Two hubs of a robot arm, at elbow and wrist, each turn on a stub shaft that is screwed to its link from behind; one design serves both, 600 a year. From the mounting face, which lies in a 62 mm bore and is held by six M6 screws on a 46 mm circle, the turning hub begins at 16 mm, a grease seal with a 32 mm lip follows, and a pair of tapered roller bearings of 25 mm bore fills 20.5 to 53.5 mm, held by an M24 x 1.5 nut 12 mm high under a cap with room to 67.5 mm. At worst it carries 10 kN sideways at 15 mm from the mounting face and 8.3 kN at 42 mm, in any directions.

Flange, seal track, bearing seat and thread share one axis, so the journal is a single turned piece of 42CrMo4, tempered and ground.

The flange is 14 mm thick. That gives the six M6 screws full threads and leaves 2 mm to the turning hub. Its 61.96 mm rim centres it in the link.

Next comes a 32 mm shoulder up to 20.5 mm. The seal runs on it and the inner bearing stands against its end, so no loose spacer is needed. The bearing seat is 24.98 mm, a sliding fit, and stops 1.5 mm short of the bearing pair's end so that the nut clamps the bearing itself.

The weak section is the seat's root at the shoulder. With the two forces opposed, 8.3 kN × 21.5 mm plus 10 kN × 5.5 mm make about 230 N m, or 150 MPa over 1530 mm³. A sharp corner there can't be ground and invites a crack, so the root has a fillet of 0.4 mm, which clears the 0.6 mm corner of the bearing's bore; the fillet raises the stress about 2.9 times, to some 440 MPa, against a yield of about 650 MPa.

CAD program (build123d, mm):

```python
"""Journal."""

import math
from dataclasses import dataclass
from build123d import *

EYE_GAP = 2
LEAD, FIT = 0.5, 0.04  # lead-in chamfer; clearance of a pilot, off the shaft
RAMP, RAMP_ANGLE = 1.2, 30  # lead-in of a seat that an O-ring enters: its width, and its angle to the axis
PITCH = {3: 0.5, 4: 0.7, 5: 0.8, 6: 1, 8: 1.25, 10: 1.5, 12: 1.75, 16: 2}
DRILL_POINT = 118
SIDES = {"+X": (1, 0, 0), "-X": (-1, 0, 0), "+Y": (0, 1, 0), "-Y": (0, -1, 0), "+Z": (0, 0, 1), "-Z": (0, 0, -1)}


def polar(radius, angle, centre=(0, 0)):
    return (centre[0] + radius * math.cos(math.radians(angle)), centre[1] + radius * math.sin(math.radians(angle)))


def ring(radius, count, first=0, centre=(0, 0)):
    return tuple(polar(radius, first + k * 360 / count, centre) for k in range(count))


@dataclass(frozen=True)
class Holes:
    """Like holes, cut from one side of a piece. kind: drill, tap, ream, sink (counterbore), seat (bored to a fit) or recess.
    level: the coordinate of their mouths; at: their other two coordinates; over: metal above the mouth that goes too; ramp: an O-ring enters."""

    kind: str
    side: str
    level: float
    at: tuple
    d: float
    depth: float
    over: float = 0
    fine: float = 0
    ramp: bool = False
    spare: float = 1.5  # drilled beyond a reamer

    @property
    def pitch(self):
        return self.fine or PITCH[self.d]

    @property
    def pilot(self):
        """Diameter and depth of the drilled hole."""
        if self.kind == "tap":
            return round(self.d - self.pitch + 0.01, 1), self.depth + 2.5 * self.pitch
        return (self.d - (0.2 if self.d < 13 else 0.25), self.depth + self.spare) if self.kind == "ream" else (self.d, self.depth)

    def points(self, down=0):
        way, axis = Vector(SIDES[self.side]), "XYZ".index(self.side[1])
        return [Vector(*p[:axis], self.level, *p[axis:]) - way * down for p in self.at]

    def places(self, down=0):
        """A place in each hole, that far down, with Z pointing out of it."""
        return [Location(Plane(p, z_dir=SIDES[self.side])) for p in self.points(down)]

    def seats(self):
        return self.places(self.depth)

    def threads(self):
        return [{"male": False, "d": self.d, "pitch": self.pitch, "from": tuple(a), "to": tuple(b)} for a, b in zip(self.points(), self.points(self.depth))]


def turned(*profile):
    """A solid of revolution about Z through (radius, z)."""
    with BuildPart() as part:
        with BuildSketch(Plane.XZ):
            Polygon(*profile, align=None)
        revolve(axis=Axis.Z)
    return part.part


def cut(*sets):
    """Cuts sets of holes into the piece that is being built."""
    for h in sets:
        r, top = h.d / 2, h.over + 0.1
        wide, long = (RAMP, RAMP / math.tan(math.radians(RAMP_ANGLE))) if h.ramp else (LEAD, LEAD)
        wall = [(r + wide, top), (r + wide, 0), (r, -long)] if h.kind in ("seat", "ream") else [(r, top)]
        wall.append((r, -h.depth))
        if h.kind in ("drill", "tap", "ream"):
            core, deep = h.pilot[0] / 2, h.pilot[1]
            wall += [(core, -h.depth), (core, -deep)] * (h.kind != "drill") + [(0, -deep - core / math.tan(math.radians(DRILL_POINT / 2)))]
        else:
            wall.append((0, -h.depth))
        tool = turned((0, top), *wall)
        add([place * tool for place in h.places()], mode=Mode.SUBTRACT)


SHAFT_SLIP = 0.02
RELIEF = 2.5


def threaded_end(d, seat, end):
    """The outline (radius, z) from the end of a seat through the relief and over the thread."""
    way, core = math.copysign(1, end - seat), d / 2 - 1.1
    return [(core, seat), (core, seat + way * RELIEF), (d / 2, seat + way * RELIEF), (d / 2, end - way), (d / 2 - 1, end)]


@dataclass(frozen=True)
class Pair:
    """A pair of bearings, the length of its eye, and what goes with it."""

    long: float
    bearing: tuple  # bore, outside, width over the cones
    cups: float  # width over the cups
    ribs: float  # across the cones' backs
    lip: float  # bore behind the cups; a seal lies in it
    track: float  # that the seal runs on
    nut: tuple  # thread, across flats, height
    cap: tuple  # diameter, screw circle, thickness

    @property
    def top(self):
        """From the eye's inner face to the nut."""
        return CONE_BACK + self.bearing[2]

    @property
    def middle(self):
        """From the cap's face down to the middle of the pair."""
        return self.long - CONE_BACK - self.bearing[2] / 2

    @property
    def reach(self):
        """From the cap's face down to the cups."""
        return self.middle - self.cups / 2

    @property
    def hollow(self):
        return self.cap[2] - 2.5


CONE_BACK = 4.5
SEAT_SHORT = 1.5
HUB = 41
HUB_PAIR = Pair(HUB, (25, 47, 33), 26, 35, 44, 32, (24, 36, 12), (66, 56, 13))  # two 32005
SPACER = EYE_GAP + CONE_BACK  # from a link, or a journal's flange, to the inner cone
JOURNAL_FLANGE, JOURNAL_BOLTS = (62, 14), ring(23, 6, 30)
JOURNAL_ROOT = 0.4  # fillet between bearing seat and shoulder; it clears the 0.6 corner of the bearing's bore
JOURNAL_NUT = JOURNAL_FLANGE[1] + EYE_GAP + HUB_PAIR.top
JOURNAL_SEAT_END = JOURNAL_NUT - SEAT_SHORT
JOURNAL_END = JOURNAL_NUT + HUB_PAIR.nut[2] + 1
JOURNAL_THREADS = Holes("tap", "-Z", 0, JOURNAL_BOLTS, 6, JOURNAL_FLANGE[1] + 2.5)


def journal_form(stock=0):
    """The seal runs on its shoulder."""
    flange, high = (JOURNAL_FLANGE[0] - FIT) / 2 + stock, JOURNAL_FLANGE[1]
    r, track, shoulder = (HUB_PAIR.bearing[0] - SHAFT_SLIP) / 2 + stock, HUB_PAIR.track / 2 + stock, high + SPACER
    seat, end = JOURNAL_SEAT_END, JOURNAL_END
    with BuildPart() as journal:
        with BuildSketch(Plane.XZ):
            Polygon((0, 0), (flange - LEAD, 0), (flange, LEAD), (flange, high - LEAD), (flange - LEAD, high), (track, high), (track, shoulder - LEAD - stock), (track - LEAD - stock, shoulder), (r, shoulder),
                    (r, seat - LEAD - stock), (r - LEAD - stock, seat), *threaded_end(HUB_PAIR.nut[0], seat, end), (0, end), align=None)
            fillet(vertices().sort_by_distance((r, shoulder, 0))[0], JOURNAL_ROOT)
        revolve(axis=Axis.Z)
    return journal.part


with BuildPart() as journal:
    add(journal_form())
    cut(JOURNAL_THREADS)

result = journal.part
```
